An elbow joint on a robot needs two end-stop pins, pressed into the side of its iron housing. They travel with the housing at 200 mm from the joint's axis and meet a fixed lug.

Heights are from the mouth of the seat. The lug reaches down to 8 mm. Above the mouth, the pin carries a bought polyurethane cap with a 39 mm bore, 35 mm deep. Below it the housing is shallow: 52 mm of ductile iron, in a boss about 96 mm across, with motors behind it. You choose the seat.

Load in an overrun at hand speed: 12,250 N m from the drive plus 6,070 N m of weight, all on one pin. After a crash at full speed the pins are renewed. 600 a year.

One pin takes (12,250 + 6,070) / 0.2 = 92 kN, centred 21.5 mm above the seat. The cap's bore calls for a 40 mm head. That head bends to 315 MPa, which 42CrMo4 hardened to 40 HRC bears easily where the surface is smooth.

The shallow seat decides the rest. I sink the pin 42 mm and leave 10 mm of iron under it. At 40 mm diameter the seat's mouth would see about 390 MPa, too much for ordinary ductile iron. Stepping the pin to 60 mm in the seat brings that down to about 260 MPa.

So the piece is a 60.06 mm shank, 42 mm long, with a 40 mm head 35 mm high. The extra 0.06 mm is the press fit. It is turned from bar, hardened, then ground. The step stands level with the mouth and shows when the pin is fully home.

The head meets the step in a 2 mm radius, just where it bends most. With only a tool's 0.4 mm radius the stress there is about three times as high, some 970 MPa, and such a sharp corner can crack in the quench. The 2 mm bring the peak down to about 640 MPa. I ask the cap's designer for a 2 mm chamfer round the mouth of its bore, to clear the radius.

The seat is blind. Under a solid pin, trapped air pushes it back off the floor, and a smooth head gives a puller no hold against the 50 kN or more of the press fit. So a 6 mm hole runs right through on the pin's axis, tapped M16 for the top 25 mm before hardening: that lets the air out and takes a puller's screw.

The part in build123d (millimetres):

```python
"""Elbow stop pin."""

import math
from collections import namedtuple
from build123d import *

LEAD_IN = 0.5
Clip = namedtuple("Clip", "t groove slot lug back")  # DIN 471, by the shaft's diameter; 24 is DIN 472, for a bore
CLIPS = {12: Clip(1, 11.5, 1.1, 3.3, 1.8), 15: Clip(1, 14.3, 1.1, 3.6, 2.2), 17: Clip(1, 16.2, 1.1, 3.8, 2.3), 25: Clip(1.2, 23.9, 1.3, 4.4, 3),
         28: Clip(1.5, 26.6, 1.6, 4.7, 3.2), 30: Clip(1.5, 28.6, 1.6, 5, 3.5), 42: Clip(1.75, 39.5, 1.85, 6.5, 4.5), 24: Clip(1.2, 25.2, 1.3, 4.4, 2.6)}
CORD_GROOVE = (2.7, 1.5)
STOP_D, STOP_H = 40, 35
A3_STOP_SEAT = (60, 42)
STOP_GRIP = 1.001
STOP_ROOT = 2  # radius where the head meets the step; the cap's mouth needs as large a chamfer to clear it
PITCH = {3: 0.5, 4: 0.7, 5: 0.8, 6: 1, 8: 1.25, 10: 1.5, 12: 1.75, 16: 2, 20: 2.5, 24: 3}

# A cut goes into its plane to depth, and clears what stands above it.
Cut = namedtuple("Cut", "kind name plane spots size depth above cored r pitch", defaults=(0, (0, 0), 0, 0))
MIDDLE = [(0, 0)]


def up(x=0, y=0, z=0):
    return Plane((x, y, z), (1, 0, 0), (0, 0, 1))


def down(x=0, y=0, z=0):
    return Plane((x, y, z), (1, 0, 0), (0, 0, -1))


def drill(name, plane, spots, d, depth, above=0):
    return Cut("drill", name, plane, spots, d, depth, above)


def tap(name, plane, spots, m, depth, above=0, pitch=0):
    return Cut("tap", name, plane, spots, m, depth, above, pitch=pitch or PITCH[m])


def pilot_hole(cut):
    """Diameter and full depth of the drill that opens a hole."""
    if cut.kind == "tap":
        return round(cut.size - cut.pitch + 0.01, 1), cut.depth + 2 * cut.pitch
    if cut.kind == "ream":
        return cut.size - (0.5 if cut.size > 13 else 0.2), cut.depth + 2
    return cut.size, cut.depth


def cutter(cut):
    """The room that one cut leaves, about its own origin."""
    with BuildPart() as room:
        if cut.kind in ("face", "pocket"):
            with BuildSketch(Plane.XY.offset(-cut.depth)):
                if not cut.r:
                    Rectangle(*cut.size)
                elif 2 * cut.r < min(cut.size):
                    RectangleRounded(*cut.size, cut.r)
                else:
                    SlotOverall(cut.size[1], cut.size[0], rotation=90)
            extrude(amount=cut.depth + cut.above)
        elif cut.kind == "slot":
            with BuildSketch(down()):
                SlotOverall(*cut.size)
            extrude(amount=cut.depth)
            with BuildSketch(down()):
                SlotOverall(*[size + 2 * LEAD_IN for size in cut.size])
            extrude(amount=LEAD_IN, taper=45)
        elif cut.kind == "arc":
            extrude(arc_slot(cut.r, *cut.size), amount=cut.depth, dir=(0, 0, -1))
        elif cut.kind == "tongue":
            extrude(disc(2 * cut.r) - arc_slot(cut.r, *cut.size), amount=cut.depth, dir=(0, 0, -1))
        else:
            r = cut.size / 2
            line = [(r + LEAD_IN, 0), (r, -LEAD_IN)] if cut.kind == "seat" else [(r, cut.above)]
            line.append((r, -cut.depth))
            bottom = cut.depth
            if cut.kind in ("drill", "tap", "ream"):
                d, depth = pilot_hole(cut)
                line += [] if cut.kind == "drill" else [(d / 2, -cut.depth), (d / 2, -depth)]
                bottom = depth + d / 2 / math.tan(math.radians(70))
            with BuildSketch(Plane.XZ):
                Polygon((0, -bottom), *line[::-1], (0, cut.above), align=None)
            revolve(axis=Axis.Z)
    return room.part


def places(cut, lift=0):
    return [cut.plane.location * Pos(x, y, lift) for x, y in cut.spots]


def machined(blank, cuts, cores=()):
    """A blank, less its cores and its cuts."""
    rooms = [cutter(cut) for cut in cuts]
    with BuildPart() as piece:
        add(blank)
        for core in cores:
            add(core, mode=Mode.SUBTRACT)
        for cut, room in zip(cuts, rooms):
            with Locations(*places(cut)):
                add(room, mode=Mode.SUBTRACT)
    return piece.part


def spun(plane, line):
    """A solid of revolution about a plane's normal, through points (radius, height)."""
    with BuildPart() as form:
        with BuildSketch(Plane(plane.origin, plane.x_dir, -plane.y_dir)):
            Polygon(*line, align=None)
        revolve(axis=Axis(plane.origin, plane.z_dir))
    return form.part


def disc(r):
    with BuildSketch() as outline:
        Circle(r)
    return outline.sketch


def arc_slot(r, sweep, width):
    """A round-ended band about the origin, with its middle on X."""
    with BuildSketch() as outline:
        with BuildLine(mode=Mode.PRIVATE):
            middle = CenterArc((0, 0), r, -sweep / 2, sweep)
        SlotArc(middle, width)
    return outline.sketch


Round = namedtuple("Round", "start outside inside cuts clips cords", defaults=((), (), (), ()))
ELBOW_STOP_PIN = Round(-A3_STOP_SEAT[1], [(A3_STOP_SEAT[0] * STOP_GRIP, 0), (STOP_D, STOP_H)], (), [
    drill("air hole", up(z=STOP_H), MIDDLE, 6, STOP_H + A3_STOP_SEAT[1] + 1),  # lets the air out of the blind seat
    tap("puller thread", up(z=STOP_H), MIDDLE, 16, 25)])  # cut before hardening


def stepped(start, steps, way):
    """Radius and Z along a stepped outside (way 1) or bore (way -1), with every free edge chamfered."""
    line = []
    for k, (d, end) in enumerate(steps):
        drops = [way * (d - steps[j][0]) / 2 if 0 <= j < len(steps) else 1 for j in (k - 1, k + 1)]
        first, last = [LEAD_IN if drop > 0.9 else max(drop, 0) for drop in drops]
        line += [(d / 2 - way * first, start), (d / 2, start + first), (d / 2, end - last), (d / 2 - way * last, end)]
        start = end
    return list(dict.fromkeys((round(r, 4), round(z, 4)) for r, z in line))


def ring(d, bore_d, z0, z1):
    return spun(up(), [(bore_d / 2, z0), (d / 2, z0), (d / 2, z1), (bore_d / 2, z1)])


def groove_span(d, z, way):
    return sorted((z, z + way * CLIPS[d].slot))


def cord_span(z):
    return z - CORD_GROOVE[0] / 2, z + CORD_GROOVE[0] / 2


def cord_floor(form):
    return round(form.outside[0][0]) - 2 * CORD_GROOVE[1]


form = ELBOW_STOP_PIN

end = form.outside[-1][1]
inside = stepped(form.start, form.inside, -1) if form.inside else [(0, form.start), (0, end)]
grooves = [ring(d + math.copysign(1, d - CLIPS[d].groove), CLIPS[d].groove, *groove_span(d, z, way)) for d, z, way in form.clips]
grooves += [ring(form.outside[0][0] + 1, cord_floor(form), *cord_span(z)) for z in form.cords]

with BuildPart() as blank:
    add(spun(up(), stepped(form.start, form.outside, 1) + inside[::-1]))
    # The foot of the head, where it bends most
    fillet([edge for edge in blank.edges().filter_by(GeomType.CIRCLE) if abs(edge.center().Z) < 0.1 and edge.radius < STOP_D / 2 + 1], STOP_ROOT)

result = machined(blank.part, form.cuts, grooves)
```
